- Side wall of a tilting cradle that houses a lift; y from mid-length, z from the underside, mm.
- End plates, y ±139: M5 at z 91, 119; 4 mm dowel, z 105.
- Inside: column, M5 at y −21, z 10, 60, 108, dowels z 22, 96; shelf, M5 at z 9, y 25, 75, 125, dowels y 38, 112; lugs, M5 at y −120, −62, z 96, 109.
- Lift bed, y ±72, lands at z 120 on a 3 mm M3 buffer at y 2. An ear, y −3 to 7, underside z 36, buffer top z 47, sinks 12 and must stop after rising 42.
- Cables cross at y −54 to −30, above z 107; at y 54, z 32, 47; and at y 99, z 55, 104.
- Left wall: M8 at y −18, z 44; M4 at y −41, z 84, 96. Right: M3 at y 84, z 34 ±7.5, 100 ±7.5.
- Ahead of y −26, keep below z 74 clear.
- Load: 450 N at the column; 1,500 N at the stop.
- 80 yearly.

Left and right walls differ only in small threads, so I put all of them in one 10 mm plate of milled 6061 that fits either side. Its dowel holes have lead-ins on both faces.

Behind y −26 the plate reaches down to z 0. Ahead of it only a beam remains, above z 76. Its weakest section, under the cable notch, is 29 mm high, less two M4 threads: 25 N m there gives about 21 MPa.

The top is sunk to z 117 for the bed and its buffer. A window lets the lift's ear and the cables at y 54 through, and its upper edge at z 89 is the stop, 42 mm above the ear's buffer. The 28 mm of metal above it, less the bed buffer's M3 thread, sees about 14 MPa at 1,500 N. A second window passes the cables at y 99.

Column and shelf each get one round dowel hole and one slot, so pitch errors don't jam them. The ends are tapped M5, with a pressed dowel between.

The part in build123d (millimetres):

```python
"""Side plate."""

from build123d import *

PX, NX, PY, NY, PZ, NZ = (1, 0, 0), (-1, 0, 0), (0, 1, 0), (0, -1, 0), (0, 0, 1), (0, 0, -1)
CUT = Mode.SUBTRACT


def frame(origin, z=PZ, x=PX):
    return Location(Plane(origin, x_dir=x, z_dir=z))


def grid(us, vs):
    return [(u, v) for u in us for v in vs]


def about(half, middle=0):
    return (middle - half, middle + half)


PITCH = {3: 0.5, 4: 0.7, 5: 0.8, 6: 1, 8: 1.25}
TAP_DRILL = {3: 2.5, 4: 3.3, 5: 4.2, 6: 5, 8: 6.8}
CLEARANCE = {3: 3.4, 4: 4.5, 5: 5.5, 6: 6.6, 8: 9}
COUNTERBORE = {3: 6.5, 4: 8, 5: 9.5, 6: 11}
LEAD_IN = 0.5
PRESS = 0.02
DOWEL_D = 4
DOWEL_SLOT_W, DOWEL_SLOT_L = DOWEL_D + 0.03, DOWEL_D + 1  # for the second dowel of a pair
SHEET_T = 2
BLOCK_12 = (27, 35, 3, 13, 15, 20, 3.5)
SENSOR_SCREWS = grid(about(7.5), [11])
DRIVE_Y = -91
TILT_NUT_HALF = 23
LUG_T = 10
LUG_YS = about(TILT_NUT_HALF + 1 + LUG_T / 2, DRIVE_Y)
CRADLE_Z, CRADLE_H, CRADLE_HALF, CRADLE_END, WALL, BEAM_Z = 93, 127, 50, 139, 10, 83
WELL_Y, WELL_Z = (-84, 79), 117  # the X bed sinks in here
CHEEK_SCREWS_Z, CHEEK_DOWEL_Z, LUG_SCREWS_Z, COLUMN_SCREWS_Z, COLUMN_DOWELS_Z = (91, 119), 105, (96, 109), (10, 60, 108), (22, 96)
COLUMN_Y = -26
SHELF_T = 18
SHELF_SCREWS_Y, SHELF_DOWELS_Y = (25, 75, 125), (38, 112)
SIDE_DOWELS = [*grid([COLUMN_Y + WALL / 2], COLUMN_DOWELS_Z), *grid(SHELF_DOWELS_Y, [SHELF_T / 2])]
SIDE_SCREWS = [*grid(LUG_YS, LUG_SCREWS_Z), *grid([COLUMN_Y + WALL / 2], COLUMN_SCREWS_Z), *grid(SHELF_SCREWS_Y, [SHELF_T / 2])]
Z_RANGE = (-12, 42)
LIFT_FACE = COLUMN_Y + WALL + BLOCK_12[3]
EAR_Z = (36, 44)
SHORT_BUFFER = 3
BUFFER_SPOTS = grid(about(CRADLE_HALF + WALL / 2), [LIFT_FACE + WALL / 2])
BED_HALF_W = 72
Z_SENSOR_SEATS = [frame((WALL / 2, BED_HALF_W + SHEET_T / 2, z), PX, NZ) for z in (34, 100)]
SIDES = [Pos(x, 0, CRADLE_Z) for x in about(CRADLE_HALF + WALL / 2)]
Z_CHAIN_Y = -42
BOARD_Z = 183
JUNCTION, JUNCTION_SCREWS = frame((-CRADLE_HALF - WALL, -57, BOARD_Z), PY, PZ), grid(about(6), [16])
CABLE_POST_SEAT = frame((-WALL / 2, -18, 44), NX, PY)


def top(z, spots):
    """Seats on a face, each with z pointing out of it; likewise the four below."""
    return [frame((x, y, z), PZ) for x, y in spots]


def front(y, spots):
    return [frame((x, y, z), NY) for x, z in spots]


def back(y, spots):
    return [frame((x, y, z), PY) for x, z in spots]


def left(x, spots):
    return [frame((x, y, z), NX, PY) for y, z in spots]


def right(x, spots):
    return [frame((x, y, z), PX, PY) for y, z in spots]


def on(places, seats):
    return [place * seat for place in (places if isinstance(places, list) else [places]) for seat in seats]


def oblong(us, vs, radius=0):
    return [(us[0], vs[0], radius), (us[1], vs[0], radius), (us[1], vs[1], radius), (us[0], vs[1], radius)]


def plate(axis, span, corners, mode=Mode.ADD):
    """Extrudes an outline of corners (u, v) or (u, v, radius) along an axis."""
    plane, way = {"x": (Plane.YZ.offset(span[0]), PX), "y": (Plane.XZ.offset(-span[0]), PY), "z": (Plane.XY.offset(span[0]), PZ)}[axis]
    with BuildSketch(plane) as outline:
        Polygon(*[corner[:2] for corner in corners], align=None)
        for u, v, radius in [corner for corner in corners if len(corner) == 3 and corner[2]]:
            fillet(outline.vertices().sort_by_distance((u, v, 0))[0], radius)
    extrude(outline.sketch, span[1] - span[0], dir=way, mode=mode)


def drilled(seats, diameter, depth):
    with Locations(*seats):
        Cylinder(diameter / 2, depth, align=(Align.CENTER, Align.CENTER, Align.MAX), mode=CUT)


def bored(seats, diameter, depth):
    """An H7 hole with its lead-in."""
    drilled(seats, diameter, depth)
    with Locations(*seats):
        Cone(diameter / 2, diameter / 2 + LEAD_IN, LEAD_IN, align=(Align.CENTER, Align.CENTER, Align.MAX), mode=CUT)


def dowelled(seats, diameter, depth=8):
    """A blind reamed hole; the drill goes on below it."""
    bored(seats, diameter, depth)
    drilled(seats, DOWEL_D - 0.2, depth + 1.5)


def in_line(first, second):
    """The second seat, with its x toward the first."""
    return frame(second.position, way(second), first.position - second.position)


def dowel_slot(first, second, depth):
    """A slot with its lead-in at the second seat, along the line to the first."""
    mouth = Plane(in_line(first, second))
    with BuildSketch(mouth) as slot:
        SlotOverall(DOWEL_SLOT_L, DOWEL_SLOT_W)
    extrude(slot.sketch, -depth, mode=CUT)
    with BuildSketch(mouth.offset(-LEAD_IN)) as lead_in:
        SlotOverall(DOWEL_SLOT_L, DOWEL_SLOT_W)
    extrude(lead_in.sketch, LEAD_IN, taper=-45, mode=CUT)


def hole_and_slot(pair, depth=8, blind=True):
    """Takes two dowels: the reamed hole sets the place, and the slot only the angle."""
    (dowelled if blind else bored)(pair[:1], DOWEL_D, depth)
    dowel_slot(*pair, depth)


def cleared(seats, size, depth, sink=0):
    drilled(seats, CLEARANCE[size], depth)
    if sink:
        drilled(seats, COUNTERBORE[size], sink)


def tapped(seats, size, depth, blind=True):
    drilled(seats, size, depth)
    if blind:
        drilled(seats, TAP_DRILL[size], depth + 2 * PITCH[size])


def within(place, seats):
    """Seats of the product, in the frame of the piece at that place."""
    return on(place.inverse(), seats)


def way(place, local=PZ):
    return [round(c, 6) for c in (place * Pos(local)).position - place.position]


faces = about(WALL / 2)
with BuildPart() as part:
    plate("x", faces, [(-CRADLE_END, BEAM_Z), (-76, BEAM_Z, 7), (-60, BEAM_Z - 7), (COLUMN_Y, BEAM_Z - 7, 7), (COLUMN_Y, 0), (CRADLE_END, 0),
                       (CRADLE_END, CRADLE_H), (-CRADLE_END, CRADLE_H)])
    plate("x", faces, oblong(WELL_Y, (WELL_Z, CRADLE_H + 10), 6.5), CUT)
    plate("x", faces, oblong((-10, 60), (22, EAR_Z[1] + SHORT_BUFFER + Z_RANGE[1]), 7), CUT)  # its upper edge stops the lift
    plate("x", faces, oblong((89, 120), (22, 109), 7), CUT)  # for the lift motor's plugs
    plate("x", faces, oblong(about(14.5, Z_CHAIN_Y), (WELL_Z - 12, CRADLE_H), 7), CUT)  # cable way
    cleared(right(WALL / 2, SIDE_SCREWS), 5, WALL)
    for pair in (SIDE_DOWELS[:2], SIDE_DOWELS[2:]):
        hole_and_slot(right(WALL / 2, pair), WALL, blind=False)
        hole_and_slot(left(-WALL / 2, pair), WALL, blind=False)
    dowelled(front(-CRADLE_END, [(0, CHEEK_DOWEL_Z)]) + back(CRADLE_END, [(0, CHEEK_DOWEL_Z)]), DOWEL_D - PRESS)
    tapped(on(Z_SENSOR_SEATS, top(0, SENSOR_SCREWS)), 3, WALL, blind=False)
    tapped(within(SIDES[0], on(JUNCTION, front(0, JUNCTION_SCREWS))), 4, WALL, blind=False)
    tapped([CABLE_POST_SEAT], 8, WALL, blind=False)
    tapped(front(-CRADLE_END, grid([0], CHEEK_SCREWS_Z)) + back(CRADLE_END, grid([0], CHEEK_SCREWS_Z)), 5, 12)
    tapped(top(WELL_Z, [(0, BUFFER_SPOTS[0][1])]), 3, 7)

result = part.part
```
